- One of two upright posts that carry the chest, arms and head of a tabletop robot.
- Datum: the post's foot, z = 0, on its own axis; y points to the robot's back.
- Below, it stands in a plastic socket 15.3 mm square and 26 deep, with an M4 cross bolt along y at z = 15.
- Above, a shoulder block has the same socket from z = 157 to its floor at z = 183, with its bolt at z = 169.
- An electronics tray lies against the back face, on M4 bolts through the post at z = 35 and 129.
- Load: 0.8 N m forward on each post when both loaded arms are held out. It mustn't creep, or the head slowly leans.
- 40 a year, indoors.

A printed post would creep under a lasting load, so this is stock aluminium tube, 15 mm square with a 1.5 mm wall. It slides into the 15.3 mm sockets and needs only a saw cut at 183 mm and four cross holes.

The holes go through the front and back walls, just where forward bending is highest. There the section keeps about 250 mm³ of modulus, so 0.8 N m gives 800 / 250 = 3.2 MPa, far below what the alloy bears. Stiffness and a flat face for the tray matter more than strength, and a thicker wall would only add weight high up. One post weighs about 40 g.

All four holes are 4.5 mm for M4 and are drilled through both walls in one jig. The holes of both posts then match. The block rests on the posts' upper ends, and the bolts have 0.5 mm of play, so both posts are sawn to the same length against one stop to keep it level.

The part in build123d (millimetres):

```python
"""Spine tube."""

from build123d import *

ADD = Mode.ADD
CUT = Mode.SUBTRACT
Y = Vector(0, 1, 0)
CLEAR = {2: 2.4, 2.2: 2.6, 2.5: 2.9, 2.9: 3.4, 3: 3.4, 4: 4.5}
PLATFORM_Z = 152
PLATFORM_T = 5
TUBE = 15
TUBE_WALL = 1.5
TUBE_FOOT = PLATFORM_Z + PLATFORM_T
TUBE_TOP = 340
FRAME_BOLTS_Z, TRAY_BOLTS_Z = (172, 326), (192, 286)


def site(at, axis, across=None):
    """A place whose z points along the axis."""
    return Plane(at, x_dir=across, z_dir=axis).location


def about(half):
    return -half, half


def rod(sites, d, start, end, mode=ADD):
    """A cylinder along each site's axis."""
    with Locations(*[s * Pos(0, 0, (start + end) / 2) for s in sites]):
        Cylinder(d / 2, abs(end - start), mode=mode)


with BuildPart() as tube:
    with BuildSketch():
        Rectangle(TUBE, TUBE)
        Rectangle(TUBE - 2 * TUBE_WALL, TUBE - 2 * TUBE_WALL, mode=CUT)
    extrude(amount=TUBE_TOP - TUBE_FOOT)
    rod([site((0, 0, z - TUBE_FOOT), Y) for z in FRAME_BOLTS_Z + TRAY_BOLTS_Z], CLEAR[4], *about(TUBE), CUT)

result = tube.part
```
